Under the tower of a hospital robot, a laser scanner looks out through a gap. We need the cover that closes the tower from below and leaves the scanner its view. Datum: the scanner's axis, level with the tower's lower edge; millimetres.

- Tower's edge: front 71 ahead, 441 wide there, front corners R32, sides widening rearward by 3 degrees each. Leave a seam of 1.
- Base behind the gap: its front is 54 behind the axis at 77 below, 461 wide, corners R56, and its walls lean in 3 degrees. Fit round it with a gap of 1.
- Scanner head: 56 across, top 77 below. Nothing may lie on it or get wedged above it, nor may the cover touch it.
- A bracket, underside 1 above the datum, has four M4 clearance holes: 150 to each side, 22 ahead and 26 behind.
- Wiped daily with disinfectant.
- 200 a year; €60,000 must tool all eight of the robot's covers.

The tool budget rules out a steel mould, so this is a 3 mm ABS sheet formed over a one-sided tool. The router then trims it.

The walls continue the tower's outline from 1 below its edge and lean in 3 degrees, so the cover leaves the tool. The flat underside lies 37 below the datum, with a rounding of R27 along front and sides. It is flat at the four bracket holes, so bonded posts can stand there.

A hood grows out of this floor round the scanner's axis. It tapers from an oval of 216 × 80 to one of 76 × 58, and ends 74 below. That is 3 above the scanner's head: too little for anything to lie on it, and still clear. The taper also serves as draft.

At the back, the router cuts the base's outline out of floor and walls, 1 larger all round. Two side wings remain beside its rounded corners.

The part in CadQuery (millimetres):

```python
"""Chin. The origin is on the floor at the robot's middle, z up and the nose toward -y; the brief's datum lies at (0, -270, 281)."""

import math
import cadquery as cq

WALL, DRAFT, SEAM = 3, 3, 1  # wall and draft
SEAM_Y = -162  # where the front covers meet the rear ones
LEAN = math.tan(math.radians(DRAFT))
BASE_W = 480
SKIRT_Z = 25
DECK_Z = 280
NOSE_ROWS = [(159, -344, 139), (162, -341, 145), (165.5, -332, 149), (168, -317, 143), (170, -299, 130),
             (174.5, -257, 95), (178, -239, 78), (183.5, -226, 66), (192, -219, 59), (198, -216.8, 57), (204, -216, 56)]  # height, front, corner radius
SCANNER_Y = -270
TOWER_W = 460
TOWER_FOOT = DECK_Z + SEAM
TOWER_FRONT = -341
TOWER_EDGE = 32
CHIN_Z, CHIN_EDGE, CHIN_END = 244, 27, -186
HOOD_Z, HOOD_EDGE, HOOD_ROOT, HOOD_TIP = 207, 6, (108, 40), (38, 29)  # half axes of the scanner's hood


def base_inset(z):
    return (z - SKIRT_Z) * LEAN


PAST, OVERRUN = 10, 30  # how far a forming tool runs past the trimmed edge, and the base's two past their seam


def chin_section(z, inset, rear):
    less = inset + (TOWER_FOOT - z) * LEAN
    front = TOWER_FRONT + less
    wide, narrow = (TOWER_W / 2 - less + (y - SEAM_Y) * LEAN for y in (rear, front))
    return (
        cq.Sketch()
        .polygon([(-wide, rear), (-narrow, front), (narrow, front), (wide, rear), (-wide, rear)])
        .vertices("<Y")
        .fillet(TOWER_EDGE - less)
        .moved(cq.Location((0, 0, z)))
    )


def chin_skin(inset=0, past=0):
    less = [inset * math.tan(math.atan2(CHIN_Z - HOOD_Z, a - b) / 2) for a, b in zip(HOOD_ROOT, HOOD_TIP)]
    skin = (
        cq.Workplane("XY")
        .placeSketch(*(chin_section(z, inset, CHIN_END + 2 * past) for z in (DECK_Z + past, CHIN_Z + inset)))
        .loft(ruled=True)
        .faces("<Z")
        .edges("not >Y")
        .fillet(CHIN_EDGE - inset)
    )
    hood = (
        cq.Workplane("XY", origin=(0, SCANNER_Y, CHIN_Z + inset))
        .ellipse(HOOD_ROOT[0] - less[0], HOOD_ROOT[1] - less[1])
        .workplane(offset=HOOD_Z - CHIN_Z)
        .ellipse(HOOD_TIP[0] - less[0], HOOD_TIP[1] - less[1])
        .loft(ruled=True)
    )
    return skin.union(hood).faces("<Z").edges().fillet(HOOD_EDGE - inset)


def chin_cutout():
    """What the base's riser takes out of the chin."""
    z, y, r = NOSE_ROWS[-1]
    less = (CHIN_Z - z) * LEAN - SEAM
    front, rear = y + less, SEAM_Y + OVERRUN - base_inset(CHIN_Z)
    width = BASE_W - 2 * (base_inset(CHIN_Z) - SEAM)
    return (
        cq.Workplane("XY", origin=(0, (front + rear) / 2, CHIN_Z))
        .box(width, rear - front, 2 * (DECK_Z - CHIN_Z + SEAM))
        .edges("|Z and <Y")
        .fillet(r - less)
    )


result = chin_skin().cut(chin_skin(WALL, PAST)).cut(chin_cutout())
```
